Design the rear half of a toy robot's pelvis, 100,000 a year. Heights are from the hip axis and depths from the seam with the front half. The front half brings two 4.8 mm posts, 23 mm up and 20 mm to each side, which pass the seam by 1.2 mm and take 2.6 mm screws with 4.9 mm heads. A hip beam crosses from 13.6 below to 11.5 above, 11.6 deep; the pelvis rests on it with about 6 N of body weight, through two seats of the front half, which also take sideways pulls. A rocker, 3 mm thick, swings 15.5 below on a vertical 4 mm pin that points down. A loudspeaker, 28 mm across and 5 deep, faces rearward at 13 up and is glued in by its gasket. The torso's floor, from 33 to 34.8 up, has an opening 32.8 mm wide and 12.1 deep; leads pass through it. The thighs swing 29.6 mm from the centre, up to 11 mm above the axis.

With no more than a share of the 6 N to carry, which its wells pass to the front half's posts, stiffness and neat pockets matter more than strength, so it is an injection-moulded ABS half shell with 1.8 mm walls, drawn straight off its seam.

Below, it stays narrow between the thighs; above them it widens to a 64 mm belt. A neck enters the torso's opening, and a flange above the torso's floor keeps it from pulling out. The sides are cut 11.7 mm deep for the beam, 0.1 mm clear, and half of a 4.25 mm bore holds the rocker's pin.

The loudspeaker drops between four ribs, 28.1 mm apart, against a ledge 24.4 mm deep. Five slots, 2 mm wide, let the sound out. A solid seat would fill the corners round it, about 7 mm across and 5 mm deep, and leave sink marks outside; even a ring 1.2 mm thick would run into the side walls at 15 degrees, with knife edges of mould steel between. So the ribs are 1.1 mm thick, the ledge ends at 28.2 mm across, and the corners beyond it are cored out to the 1.8 mm wall. The groove between ledge and side walls narrows to 0.7 mm, but is only 1 mm deep, so its steel is stout enough.

Two wells take the screws: a 5 mm socket centres each post, and the head seats on a 1.8 mm floor. Short webs, 1.8 mm thick and 25 mm up, carry the belt's upper wall on to the wells and tie them to the side walls. Webs nearly as wide as the wells, 7 mm, would leave sink marks outside. Webs of 1.1 mm at the wells' own height, 23 up, would leave a blade of mould steel under 0.7 mm thick beside the belt's upper wall, and lower down a knife edge would remain between well and side wall, which the webs now fill.

The model, in CadQuery:

```python
"""Pelvis rear. X is the height above the floor, with the hip axis at 179; Y runs across, and Z is the depth from the seam."""

import math
import cadquery as cq

WALL = 1.8
RIB = 1.1  # at its tip
DRAFT = 1.5
RIB_DRAFT = 0.6
SHUT_DRAFT = 3  # on the sides of deep gaps, along which the cavity shuts on the core
CORNER_R = WALL / 2
SKIRT = 3  # how far a form runs on past the parting before it is trimmed
POST_D, SHANK_HOLE_D, WELL_D, WELL_FLOOR, SPIGOT = 4.8, 2.9, 5.4, 1.8, 1.2
ROCKER_Z = 163.5
WAIST_TOP, NECK_HALF, NECK_DEEP = 211.8, 16, 12
BEAM = (165.4, 190.5, 11.6)  # the hip beam's middle block: heights, rear
WAIST = [(191, 25.4, 21, 3), (201, 25.4, 21, 3), (WAIST_TOP, 25, 20.5, 3)]  # height, half width, depth, fullness
COD = [(159.6, 9.8, 12, 4), (164, 11.4, 17, 5), (172, 12.6, 20.6, 5), (193, 13.2, 22, 5)]
BELT_POD = (192.9, 205, 32, 9.5)
PELVIS_SCREWS = [(202, -20), (202, 20)]
SPEAKER_Z, SPEAKER_Y = 192, 24.4
SPEAKER_D = 28  # outside diameter


def tan(angle):
    return math.tan(math.radians(angle))


def outline(sides, z, inset=0.0, r=0.0):
    """A rectangle (x0, x1, y0, y1) at height z, moved in by inset, with corners of radius r before the inset."""
    x0, x1, y0, y1 = sides
    x0, x1, y0, y1 = x0 + inset, x1 - inset, y0 + inset, y1 - inset
    plan = cq.Workplane("XY", origin=(0, 0, z))
    if not r:
        return plan.polyline([(x0, y0), (x1, y0), (x1, y1), (x0, y1)]).close().val()
    r = max(r - inset, 0.2)
    return (
        plan.moveTo(x0 + r, y0)
        .lineTo(x1 - r, y0).tangentArcPoint((r, r))
        .lineTo(x1, y1 - r).tangentArcPoint((-r, r))
        .lineTo(x0 + r, y1).tangentArcPoint((-r, -r))
        .lineTo(x0, y0 + r).tangentArcPoint((r, -r))
        .close().val()
    )


def layers(sides, levels, r=0.0):
    """A loft through one outline at levels (z, inset)."""
    return cq.Solid.makeLoft([outline(sides, z, inset, r) for z, inset in levels], True)


def block(sides, top, r=0.0, inset=0.0, bevel=0.0, draft=DRAFT, skirt=SKIRT):
    """A drafted block that has its outline at the parting, narrows toward top, and runs on by skirt below."""
    high, bevel = top - inset, max(bevel - 0.6 * inset, 0.2) * bool(bevel)
    levels = [(-skirt, 0), (high - bevel, 0), (high, bevel)] if bevel else [(-skirt, 0), (high, 0)]
    return layers(sides, [(h, inset + h * tan(draft) + more) for h, more in levels], r)


def rib(sides, tip, root, r=0.0):
    """A rib that has its outline at the tip and thickens toward its root."""
    return layers(sides, [(tip, 0), (root, -(root - tip) * tan(RIB_DRAFT))], r)


def notch(sides, depth):
    """A gap in a wall or rib, open toward the parting."""
    return block(sides, depth, draft=SHUT_DRAFT, skirt=SKIRT + 1)


def shell_block(sides, top, inset, r=0.0, bevel=0.0, skirt=SKIRT):
    """A block of a shell; the hollow within its wall has round corners in place of a small bevel."""
    if inset != WALL:
        return block(sides, top, r, inset, bevel, skirt=skirt)
    hollow = block(sides, top, WALL + 2 * CORNER_R, inset, skirt=skirt)
    return cq.Workplane(obj=hollow).faces(">Z").edges().fillet(CORNER_R).val()


def turned(profile, at=(0, 0), axis=(0, 0, 1), seam=(0.8, 0.6, 0)):
    """A solid of revolution from corners (radius, height)."""
    normal = cq.Vector(*seam).cross(cq.Vector(*axis))
    plane = cq.Plane(origin=(*at, 0), xDir=seam, normal=normal.toTuple())
    return cq.Workplane(plane).polyline(profile).close().revolve(360, (0, 0, 0), (0, 1, 0)).val()


def through(rows):
    """The values of rows at any x, on curves that pass through them and never overshoot."""
    xs = [r[0] for r in rows]
    rates = [[(v - u) / (b[0] - a[0]) for u, v in zip(a, b)] for a, b in zip(rows, rows[1:])]
    slopes = [rates[0], *([2 * p * q / (p + q) if p * q > 0 else 0 for p, q in zip(a, b)] for a, b in zip(rates, rates[1:])), rates[-1]]

    def at(x):
        x = min(max(x, xs[0]), xs[-1])
        k = min(sum(v <= x for v in xs), len(xs) - 1) - 1
        h = xs[k + 1] - xs[k]
        t = (x - xs[k]) / h
        return [(1 + 2 * t) * (1 - t) ** 2 * a + t * (1 - t) ** 2 * h * p + t * t * (3 - 2 * t) * b + t * t * (t - 1) * h * q for a, b, p, q in zip(rows[k], rows[k + 1], slopes[k], slopes[k + 1])]
    return at


def quarter(n):
    """Control points of a quarter section from its side to its crown. n: 2 an ellipse, 3 full, 6 nearly square."""
    raw = [(math.cos(math.radians(angle)) ** (2 / n), math.sin(math.radians(angle)) ** (2 / n)) for angle in (11, 34, 56, 79)]
    return [(a / raw[0][0], b / raw[-1][1]) for a, b in raw]


def crown_curve(p):
    """The uniform cubic B-spline of twelve control points, drawn through its knots."""
    knots = [
        p[0],
        (p[1] * 3 + p[2] * 7 + p[3] * 2) * (1 / 12),
        *((p[k] + p[k + 1] * 4 + p[k + 2]) * (1 / 6) for k in range(2, 8)),
        (p[8] * 2 + p[9] * 7 + p[10] * 3) * (1 / 12),
        p[11],
    ]
    tangents = [(p[1] - p[0]) * 3, (p[11] - p[10]) * 3]
    return cq.Edge.makeSpline(knots, tangents=tangents, parameters=[float(k) for k in range(10)], scale=False)


def hull(rows, inset=0.0, floor=-SKIRT, count=10):
    """Half of a flowing body along X, drafted down to floor, and moved in by inset.
    Rows: (x, half width, top, n)."""
    at = through(rows)
    first, last = rows[0][0] + inset, rows[-1][0] - inset

    def moved(x):
        ring = [(at(x + inset * math.sin(k * math.pi / 24)), inset * math.cos(k * math.pi / 24)) for k in range(-12, 13)]
        return x, min(r[1] - d for r, d in ring), min(r[2] - d for r, d in ring), at(x)[3]
    fine = [moved(first + (last - first) * k / 120) for k in range(121)]
    run = [0]
    for a, b in zip(fine, fine[1:]):
        run.append(run[-1] + math.hypot(b[0] - a[0], max(abs(v - u) for u, v in zip(a[1:3], b[1:3]))))
    spread, sections = through([(s, r[0]) for s, r in zip(run, fine)]), []
    for k in range(count):
        x, half, high, n = moved(spread(run[-1] * k / (count - 1))[1])
        lean = min(tan(DRAFT), 0.3 * half / high)
        side = [(1, floor), (1, floor / 4), *((a, b * high) for a, b in quarter(n))]
        points = [(-a, h) for a, h in side] + side[::-1]
        tilt = tan(DRAFT) * math.cos(math.pi * k / (count - 1)) ** 3
        points = [cq.Vector(x + tilt * h, a * (half - lean * h), h) for a, h in points]
        sections.append(cq.Wire.assembleEdges([crown_curve(points), cq.Edge.makeLine(points[-1], points[0])]))
    return cq.Solid.makeLoft(sections)


def joined(solids):
    return solids[0].fuse(*solids[1:]).clean()


def well_tube(at, root):
    d = WELL_D + 2.4
    return turned([(0, 0), (d / 2, 0), (d / 2 + root * tan(RIB_DRAFT), root), (0, root)], at)


def screw_well(at, top):
    """Socket, shank hole and head well of a shell screw."""
    seat, socket = SPIGOT + WELL_FLOOR, POST_D / 2 + 0.1
    return turned([(0, -0.05), (socket + 0.35, -0.05), (socket, 0.3), (socket, SPIGOT), (SHANK_HOLE_D / 2, SPIGOT), (SHANK_HOLE_D / 2, seat),
                   (WELL_D / 2, seat), (WELL_D / 2 + (top - seat) * tan(RIB_DRAFT), top), (0, top)], at)


def pelvis_form(inset):
    z0, z1, half, deep = BELT_POD
    return [
        hull(COD, inset, -4),
        shell_block((z0, z1, -half, half), deep, inset, r=0.6, bevel=1.4, skirt=5),
        shell_block((204, WAIST_TOP + 4.8, -NECK_HALF, NECK_HALF), NECK_DEEP, inset, skirt=6),
        hull(WAIST, inset),
        block((SPEAKER_Z - 17.2, SPEAKER_Z + 17.2, -17.2, 17.2), SPEAKER_Y + 1 + WALL, r=6, inset=inset, bevel=0.8, skirt=7),
    ]


def pelvis_gaps():
    z0, z1, behind = BEAM
    return [  # hip beam, rocker, its pivot, cables
        block((z0 - 0.1, z1 + 0.1, -40, 40), behind + 0.1, draft=0.3, skirt=4),
        notch((ROCKER_Z - 1.9, z0 + 1, -40, 40), 5.4),
        turned([(0, 150), (4.25 / 2, 150), (4.25 / 2, ROCKER_Z), (0, ROCKER_Z)], axis=(1, 0, 0), seam=(0, 0, -1)),
        notch((WAIST_TOP, 222, -9.2, 9.2), 6),
    ]


relief = [
    block((WAIST_TOP + 2.5, WAIST_TOP + 4.3, -NECK_HALF - 2.6, NECK_HALF + 2.6), NECK_DEEP + 2.6, draft=0.5, skirt=2),
    turned([(0, 157.3), (3.8, 157.7), (3.8, 160.6), (0, 160.6)], axis=(1, 0, 0), seam=(0, 0, -1)),
]

fittings = [well_tube(at, 40) for at in PELVIS_SCREWS]
for x, y in PELVIS_SCREWS:  # at the rear they carry the belt's upper wall on to the wells
    y0, y1 = sorted((y, y + math.copysign(7, y)))
    fittings.append(rib((x + 2.2 - WALL / 2, x + 2.2 + WALL / 2, y0, y1), 0.1, 30))

# the loudspeaker's ledge, and four ribs that centre it
fittings.append(turned([(12, SPEAKER_Y), (SPEAKER_D / 2 + 0.1, SPEAKER_Y), (SPEAKER_D / 2 + 0.1, 30), (12, 30)], (SPEAKER_Z, 0), seam=(1, 0, 0)))
speaker_rib = rib((SPEAKER_Z + SPEAKER_D / 2 + 0.075, SPEAKER_Z + 16, -RIB / 2, RIB / 2), SPEAKER_Y - 2.4, 30)
fittings += [speaker_rib.rotate(cq.Vector(SPEAKER_Z, 0, 0), cq.Vector(SPEAKER_Z, 0, 1), 90 * k) for k in range(4)]

holes = [screw_well(at, 40) for at in PELVIS_SCREWS]
holes += [rib((SPEAKER_Z + x - 1, SPEAKER_Z + x + 1, -half, half), 24, 30, r=0.9) for x, half in ((-8, 7), (-4, 10), (0, 11), (4, 10), (8, 7))]

# what a half shell lacks: its hollows and all beyond the parting, less the ribs and posts that stand in them
below = cq.Workplane("XY", origin=(0, 0, -50)).box(800, 800, 100).val()
room = joined([below, *pelvis_form(WALL), *pelvis_gaps()]).cut(*fittings)

pelvis = (
    cq.Workplane(obj=joined([*pelvis_form(0), *relief]))
    .cut(cq.Workplane(obj=room))
    .cut(cq.Workplane(obj=joined(holes)))
)

result = pelvis
```
